The sprocket drum of a tracked robot hangs from its hub reducer by this one part. Distances run outward from the reducer's output face.

- Reducer output: 134 mm in diameter, with a 50 mm pilot recess, 6 mm deep, and eight M10 threads on a 112 mm circle.
- A shaft flange, also 134 mm, lies on the part's outer side under the same M10 screws. The shaft's 49.96 mm spigot passes through the part and 5 mm into the reducer's recess.
- Drum: bore 265 mm, its end at 15 mm. A toothed ring round it ends at 16 mm and is held by eight M8 screws on a 296 mm circle, which also hold this part.
- Torque: 1,200 N·m peak.
- Radial load: 7 kN at the drum's middle, 123 mm inboard of the datum, reversing on every turn.
- Our router takes aluminium and plastics only.
- Quantity: 48 a year.

A load that hangs 123 mm to one side makes this a bending part more than a torque part: 7 kN x 123 mm is 0.86 kN·m, reversed on each turn. I use a solid disc of 7075-T6, 25 mm thick. Even if the circle at the reducer's edge took all of it as plate bending, the stress would be 6 x 860,000 / (π x 67 x 25²) = 39 MPa.

The disc is routed from plate, with spigot and bore cut in one set-up so that they stay concentric. The 264.5 mm spigot enters the drum by 15 mm, with 0.5 mm of play. The bore is 50.05 mm, for the shaft's spigot.

Past 16 mm the disc widens to a 316 mm rim, 9 mm thick, that lies on the toothed ring.

Friction under the screws carries torque and radial load: at worst 3.6 kN at each M10 and 1.9 kN at each M8. The screws must be of class 10.9: fully tightened, they clamp with about 44 and 28 kN, which holds 5.3 and 3.4 kN at a friction of 0.12. Class 8.8 would leave the M10 screws no margin. So plain clearance holes of 11 and 9 mm are enough.

The model, in FreeCAD:

```python
"""Drive disc."""

import math

import FreeCAD as App
import Part
from FreeCAD import Vector

LUG_X = 129
LUG_W = 22
DRUM_D = 273
DRUM_WALL = 4
DRUM_FLANGE_D = 316
DRUM_PCD = 296
DRUM_SCREWS = 8
DRIVE_DISC_T, DRIVE_RIM_T, DRUM_PLAY = 25, 9, 0.5  # the thick hub disc pilots the drum, and carries it overhung
RING_OUT = LUG_X + LUG_W / 2 - 1
DISC_OUT = RING_OUT + DRIVE_RIM_T
DISC_IN = DISC_OUT - DRIVE_DISC_T
OUTPUT_PCD = 112
OUTPUT_SCREWS = 8
PILOT_D = 50
CLEAR = {3: 3.4, 4: 4.5, 5: 5.5, 6: 6.6, 8: 9, 10: 11, 12: 13.5, 16: 17.5, 20: 22}  # ISO 273

DRUM_SPIGOT_D = DRUM_D - 2 * DRUM_WALL - DRUM_PLAY

# z = 0 lies on the reducer's output
spigot = Part.makeCylinder(DRUM_SPIGOT_D / 2, RING_OUT - DISC_IN)
spigot = spigot.makeChamfer(1, [e for e in spigot.Edges if e.BoundBox.ZMax < 0.1])
flange = Part.makeCylinder(DRUM_FLANGE_D / 2, DRIVE_RIM_T, Vector(0, 0, RING_OUT - DISC_IN))
disc = spigot.fuse(flange).removeSplitter()

holes = [Part.makeCylinder((PILOT_D + 0.05) / 2, DRIVE_DISC_T + 2, Vector(0, 0, -1))]
for pcd, count, size in ((OUTPUT_PCD, OUTPUT_SCREWS, 10), (DRUM_PCD, DRUM_SCREWS, 8)):
    for k in range(count):
        a = 2 * math.pi * k / count
        position = Vector(pcd / 2 * math.cos(a), pcd / 2 * math.sin(a), -1)
        holes.append(Part.makeCylinder(CLEAR[size] / 2, DRIVE_DISC_T + 2, position))

result = disc.cut(holes).removeSplitter()
Part.show(result)
```
